- Carries two loose trays of battery cells, 15 kg spread over both. Sag at most 3 mm.
- Trays: each 416 x 251 mm and 28 mm high, side by side; they must not slide off, and must lift out.
- Datum: centre of the underside; x is width, y depth.
- Posts: flat faces at y ±128, from x ±418 to ±436, with 3.3 mm holes for 4.2 mm tapping screws at x ±425, every 25 mm in height.
- Side sheets stand at x ±436.
- It must come out through a front opening 781 mm wide. With the shelves 250 mm apart, the upper three must come out while their neighbours stay in place.
- Screws are driven from inside the cabinet, with the trays out.
- Dry room; 4,000 a year.

To reach the posts the shelf is 868 mm long, which is more than the opening. Tilted by 29° it measures 771 mm across and 444 mm high. Its edges are 30 mm high, so 2 x 250 - 30 = 470 mm is free for that.

I fold it from 1 mm DC01 as a pan with its edges up, laser cut and powder coated. The edges locate the trays, and 12 mm lips turned outward stiffen them. Under 147 N the floor sags 5 x 147 x 255³ / (384 x 210,000 x 71) = 2.1 mm between front and rear edges. The edges themselves add about 0.3 mm.

The lips stop 3 mm short of the posts and leave flat ears beyond them. The screws draw these ears across the 0.4 mm gap to the post. Slots of 6 x 4.5 mm allow for scatter. The ends are only 12 mm high. Past the trays, 16 mm stays free for the screw heads.

The model, in OpenSCAD:

```openscad
// Shelf. A pan with its edges up. The lips stop short of the posts, and leave ears that the screws draw up to them.

$fn = 96;

HALF_W = 436;
HALF_D = 176;
M4_CLEAR = 4.5;
POST_LEG = 48;
POST_RETURN = 18;
PILOT_IN = 11;
SHELF_X = HALF_W - 2;
SHELF_Y = HALF_D - POST_LEG - 0.4;
SHELF_H = 30;
SHELF_LIP = 12;
SHELF_END = 12;
SHELF_T = 1;
SHELF_SCREW_X = HALF_W - PILOT_IN;
SHELF_SCREW_H = 21;

lip = SHELF_Y + SHELF_LIP;
top = SHELF_H - SHELF_T;
lip_x = HALF_W - POST_RETURN - 3;
eps = 0.01;

function way(a, b) = (b - a) / norm(b - a);
function left(u) = [-u.y, u.x];

// One skin of the sheet: near runs along the points, the other lies t to their left.
function skin(points, t, near) =
    let (n = len(points) - 1, off = near ? 0 : t)
    [
        points[0] + off * left(way(points[0], points[1])),
        for (i = [1 : n - 1])
            let (
                u = way(points[i - 1], points[i]),
                v = way(points[i], points[i + 1]),
                turns_left = cross(u, v) > 0,
                centre = points[i] + (turns_left ? 2 * t : t) * (v - u),
                r = turns_left == near ? 2 * t : t
            )
            for (a = [0 : 360 / $fn : 90])
                centre + r * (sin(a) * u - cos(a) * v),
        points[n] + off * left(way(points[n - 1], points[n]))
    ];

// Section of folded sheet. The metal lies left of the points; inside radii are t.
module strip(points, t) {
    far = skin(points, t, false);
    polygon(concat(
        skin(points, t, true),
        [for (i = [len(far) - 1 : -1 : 0]) far[i]]
    ));
}

module channel(half_width, height, t) {
    strip([[-half_width, height], [-half_width, 0], [half_width, 0], [half_width, height]], t);
}

module slot(length, width) {
    hull()
        for (x = [-1, 1])
            translate([x * (length - width) / 2, 0])
                circle(d = width);
}

// Pan with lips, their outer corners rounded
module lipped_pan() {
    intersection() {
        rotate([90, 0, 90])
            linear_extrude(height = 2 * (lip_x + eps), center = true)
                strip([[-lip, top], [-SHELF_Y, top], [-SHELF_Y, 0],
                       [SHELF_Y, 0], [SHELF_Y, top], [lip, top]], SHELF_T);
        translate([0, 0, -eps])
            linear_extrude(height = SHELF_H + 2 * eps)
                offset(r = 4) offset(delta = -4)
                    square([2 * lip_x, 2 * lip], center = true);
    }
}

difference() {
    union() {
        lipped_pan();
        rotate([90, 0, 90])
            linear_extrude(height = 2 * (SHELF_X - 2 * SHELF_T), center = true)
                channel(SHELF_Y, SHELF_H - 2 * SHELF_T, SHELF_T);
        rotate([90, 0, 0])
            linear_extrude(height = 2 * (SHELF_Y - 2 * SHELF_T), center = true)
                channel(SHELF_X, SHELF_END, SHELF_T);
    }
    for (x = [-SHELF_SCREW_X, SHELF_SCREW_X])
        translate([x, 0, SHELF_SCREW_H])
            rotate([90, 0, 0])
                linear_extrude(height = 2 * (SHELF_Y + eps), center = true)
                    slot(6, M4_CLEAR);
}
```
